- Clamps the inner rings of four thin ball bearings on a fixed hub, in a wheel drive that sees blows and skid turns.
- Datum: the last bearing's outer face, z away from the bearings.
- Hub: external thread M30 × 0.5 from z = 0.7 to 3.0, with a 0.3 mm chamfer at its end and a relief below the thread.
- Bearing face: inner ring from 30 to 32.2 mm. Outside that lies a seal, 0.3 mm below the face, and then the outer ring, which turns, from 35.2 mm.
- A turning shim with a 34.8 mm bore and a turning drum of 35.2 mm surround the space. The drum's end wall is at z = 3.5.
- The four bearings may be up to 0.48 mm narrow in all.
- Tightened once from the open end, before the hub goes into the drum. 1,000 a year.

The space is a thin ring that the drum shuts off, end and all, so the nut has to be tightened before the hub goes into the drum. Its end face is then open to a spanner. It is turned from C45, with an M30 × 0.5 thread and four slots, 3 mm wide and 1 mm deep, for a pin spanner.

At 34 mm outside it has a 2 mm wall and stays 0.4 mm clear of the shim. It reaches past the inner ring's 32.2 mm edge, but the seal there lies 0.3 mm deeper, so only the inner ring is clamped.

The width is 3 mm, which covers the whole thread and gives (2.3 − 0.3) / 0.5 = 4 turns, while 0.5 mm stays free to the drum's wall. With narrow bearings the nut simply runs further on, over the hub's relief. Thread locker secures it, as there is no room for a lock washer.

CAD program (CadQuery, mm):

```python
"""Bearing nut."""

import cadquery as cq

LEAD_IN = 0.3
BEARING_ID = 30
NUT_D = 34
NUT_W = 3
NUT_SLOTS, NUT_SLOT_W, NUT_SLOT_DEPTH = 4, 3, 1

nut = (
    cq.Workplane("XY")
    .circle(NUT_D / 2)
    .extrude(NUT_W)
    .edges("%CIRCLE")
    .chamfer(LEAD_IN)
    .faces(">Z")
    .workplane(origin=(0, 0, NUT_W))
    .hole(BEARING_ID)
)

slots = (
    cq.Workplane("XY", origin=(0, 0, NUT_W))
    .polarArray((BEARING_ID + NUT_D) / 4, 0, 360, NUT_SLOTS)
    .rect(NUT_D - BEARING_ID, NUT_SLOT_W)
    .extrude(-NUT_SLOT_DEPTH)
)

result = nut.cut(slots)
```
